Under each tail boom of a 10 kg aircraft that lands on its belly, a leg needs a springy foot to keep the wings level. At rest the foot just touches the ground, 42 mm below the leg's flat sole. When the belly's cushions squash, the foot must give 18 mm as well, with no more than 30 N, or the leg is overloaded. It slides forward over damp, uneven grass at landing speed.

The leg offers one upright hole, 4.2 mm across and 24 mm deep. From it a slot of the same width runs 8 mm forward in the sole, 6 mm deep. The sole extends 78 mm ahead of the hole and 16 mm behind it. Below it nothing limits the foot's length. We build 60 a year.

Giving 18 mm within a 42 mm height takes a long, slender spring, so the foot is a hairpin of 3.5 mm wire in 301 spring stainless, which also stands wet grass. It needs only bending.

A shank is glued up the hole, and the first bend sits in the slot, which stops the foot swinging sideways. The wire runs forward 106 mm, past the front of the sole, turns back round an 8 mm radius and slopes down at 10° to the ground, 22 mm behind the shank. The closed end leads, so it rides over grass; the loose end trails and turns up.

Both limbs and the bend flex. With the load near the loose end, their bending adds up to F × 1.8 × 10⁶ mm³ / EI, with EI = 1.4 × 10⁶ N mm². That holds for the first 16 mm, at 12 N. By then the end of the lower limb lies flat, and on firm ground the contact moves forward along it, which stiffens the spring. At 18 mm the load stands 9 mm ahead of the shank: the limb's slope gives 5 mm there, and bending the other 13 mm, as F × 0.88 × 10⁶ mm³ / EI. That takes about 21 N, within the leg's 30 N. Wire of 4 mm would suit the leg's hole as it is, but it would take about 40 N and overload the leg by 10 N. So I ask the leg's designer to make the hole and slot 3.7 mm across instead of 4.2 mm; their depths stay.

The front bend sees 21 N × 105 mm, or about 520 MPa in the wire, which spring-hard 301 takes without setting.

The part in FreeCAD (millimetres):

```python
"""Skid. From the foot of its shank, under the leg's sole; it lies flat, with x aft and y up."""

import math
import FreeCAD as App
import Part
from FreeCAD import Vector

WING_Z = 148  # flat underside above the ground
LEG = [(-106, 6.5, 84, 178, 116, 1.9, 2), (-70, 7, 72, 175, 107, 1.7, 2), (-25, 8, 58, 172, 98, 1.7, 2)]
SKID_WIRE = 3.5  # 4 would overload the leg; its hole and slot must become 3.7 across
SKID_SHANK = 25.5  # from the wire's middle under the sole; ends just short of the hole's
SKID_TOP = 106
SKID_TIP = 6
SKID_BEND, SKID_SLOPE, SKID_TURN_UP = 8, 10, 35


def sin(degrees):
    return math.sin(math.radians(degrees))


def polar(length, degrees):
    return Vector(length * math.cos(math.radians(degrees)), length * sin(degrees), 0)


def bend(center, start, turn):
    """Arc of the bend radius about center, from the angle start through turn."""
    points = [center + polar(SKID_BEND, start + turn * t) for t in (0, 0.5, 1)]
    return Part.Arc(*points), points[0], points[2]


SKID_Z = LEG[0][0] - SKID_WIRE / 2
SKID_RUN = (WING_Z + SKID_Z - 2 * SKID_BEND - SKID_WIRE / 2) / sin(SKID_SLOPE)  # down to the ground

shank_top = Vector(0, SKID_SHANK, 0)
corner, corner_start, corner_end = bend(Vector(-SKID_BEND, SKID_BEND, 0), 0, -90)
nose, nose_start, nose_end = bend(Vector(-SKID_TOP, -SKID_BEND, 0), 90, 180 - SKID_SLOPE)
run_end = nose_end + polar(SKID_RUN, -SKID_SLOPE)
heel_center = run_end + polar(SKID_BEND, 90 - SKID_SLOPE)
heel, heel_start, heel_end = bend(heel_center, -90 - SKID_SLOPE, SKID_TURN_UP)
tip = heel_end + polar(SKID_TIP, SKID_TURN_UP - SKID_SLOPE)

path = Part.Wire([
    Part.LineSegment(shank_top, corner_start).toShape(),
    corner.toShape(),
    Part.LineSegment(corner_end, nose_start).toShape(),
    nose.toShape(),
    Part.LineSegment(nose_end, run_end).toShape(),
    heel.toShape(),
    Part.LineSegment(heel_end, tip).toShape(),
])
profile = Part.Wire([Part.Circle(shank_top, Vector(0, -1, 0), SKID_WIRE / 2).toShape()])
skid = path.makePipeShell([profile], True, False)

result = skid
Part.show(result)
```
